At its front end a conveyor hangs 75 mm above a steel deck and needs a support there. The conveyor ends in a cross plate 15 mm thick, with two M6 screws coming down through it 36 mm apart and reaching 10 mm below its lower edge. Measured from the middle of that plate, the deck's two M8 threads are also 36 mm apart but lie 36.5 mm further back, and accept 8 mm of screw. The conveyor is lowered on last, and its belt then hangs 53 mm above the support. Allow 480 N along the belt in either direction. One per machine, 40 a year.

The upper and lower screws do not line up, so the support has to be deep enough for both rows. A solid block 65 x 60 mm and 75 mm high does this without welding: its front is flush with the cross plate and its back reaches 16 mm past the deck screws.

The worst push is forward or back with 480 x 75 = 36 N m. Tipping about the nearer edge, at 16 mm, it pulls each M8 with 1.1 kN, which is modest.

The M8 heads sit in counterbores 13 mm deep, leaving 62 mm under them, so a 70 mm screw enters the deck by 8 mm. They are tightened before the conveyor comes down. The M6 threads on top are 13 mm deep. Milled 6061 keeps top and bottom parallel.

The model, in build123d:

```python
"""Riser."""

from build123d import *

EZ = Vector(0, 0, 1)
CUT = Mode.SUBTRACT


def pm(half, about=0):
    """The pair of values on either side of a middle."""
    return (about - half, about + half)


def grid(xs, ys, zs):
    """Every point that the given values make."""
    xs, ys, zs = (v if hasattr(v, "__iter__") else (v,) for v in (xs, ys, zs))
    return [(x, y, z) for x in xs for y in ys for z in zs]


PITCH = {3: 0.5, 4: 0.7, 5: 0.8, 6: 1, 8: 1.25, 10: 1.5, 16: 2}
TAP_DRILL = {3: 2.5, 4: 3.3, 5: 4.2, 6: 5, 8: 6.8, 10: 8.5, 16: 14}
CLEAR = {3: 3.4, 4: 4.5, 5: 5.5, 6: 6.6, 8: 9, 10: 11}
COUNTERBORE = {4: 8, 5: 9.5, 6: 11, 8: 15}
RISER_GRIP = 62
DECK_Z = 800
DRUM_Z = 960
DRUM_Y = (65, 1715)
CHEEK_Y = (-36, 160)
CHEEK_Z = (-85, 60)
CROSS_T = 15
RISER = (65, 60)
RISER_HOLE_X = pm(18)
RISER_DECK_Y = 58
CROSS_Y = DRUM_Y[0] + CHEEK_Y[0] - CROSS_T / 2


def aim(at, way):
    """The place at a point whose z points along way."""
    return Plane(origin=at, z_dir=way).location


def slab(x, y, z, radius, mode=Mode.ADD):
    """A box whose upright edges are rounded."""
    with BuildSketch(Plane.XY.offset(z[0])) as outline:
        with Locations((sum(x) / 2, sum(y) / 2)):
            RectangleRounded(x[1] - x[0], y[1] - y[0], radius)
    extrude(outline.sketch, z[1] - z[0], mode=mode)


def boss(points, way, d, length, mode=Mode.ADD):
    with Locations(*[aim(p, way) for p in points]):
        Cylinder(d / 2, length, align=(Align.CENTER, Align.CENTER, Align.MIN), mode=mode)


def drill(points, way, d, depth):
    boss(points, way, d, depth, CUT)


def tap(points, way, m, depth):
    """A blind thread, drilled three pitches deeper."""
    drill(points, way, m, depth)
    drill(points, way, TAP_DRILL[m], depth + 3 * PITCH[m])


def counterbore(points, way, m, thickness, grip):
    drill(points, way, CLEAR[m], thickness)
    drill(points, way, COUNTERBORE[m], thickness - grip)


height = DRUM_Z + CHEEK_Z[0] - DECK_Z
with BuildPart() as riser:
    slab(pm(RISER[0] / 2), (-CROSS_T / 2, RISER[1] - CROSS_T / 2), (0, height), 3)
    tap(grid(RISER_HOLE_X, 0, height), -EZ, 6, 13)
    counterbore(grid(RISER_HOLE_X, RISER_DECK_Y - CROSS_Y, height), -EZ, 8, height, RISER_GRIP)

result = riser.part
```
